- Job: hold the balls in a ball nut that is sold without its screw, then hand the nut over to the screw. Used at fitting, and again whenever the nut comes off the screw.
- Nut: 64 mm long. On the common axis, its balls leave a clear diameter of 21.8 mm, and the teeth of its wipers 21.6 mm.
- Screw: the thread's root is 21.8 mm. A 20 mm journal lies before it, and this part must pass over that journal to meet the thread.
- A cable tie through the part and round the nut lets it slide 5.8 mm one way and 2.4 mm the other. Both ends must stay outside the nut.
- No load beyond handling; light oil and grease.
- 6,000 a year, at the lowest cost that works.

Everything happens between the 20 mm journal and the 21.6 mm gap inside the wipers. An outside diameter of 21.5 mm passes the wiper teeth and leaves the balls 0.16 mm of room all round, too little for one to drop out. It is also 0.3 mm under the screw's root, so the balls meet no step up as they roll back off the screw.

A wall of 0.6 mm gives a bore of 20.3 mm, which slips over the journal.

The length is 80 mm, 16 mm more than the nut. With 5 mm standing out at one end and 11 mm at the other, at least 2.6 mm still shows when the tube has slid as far as the tie allows.

One even wall with no other features means extruded PP tube, simply sawn to length. PP stands oil and grease, and is cheap.

CAD program (OpenSCAD, mm):

```openscad
// Shipping tube.

$fn = 96;

TUBE_D = 21.5;
TUBE_WALL = 0.6;
TUBE_L = 80;

module tube() {
    translate([0, 0, -TUBE_L])
        linear_extrude(TUBE_L)
            difference() {
                circle(d = TUBE_D);
                circle(r = TUBE_D / 2 - TUBE_WALL);
            }
}

tube();
```
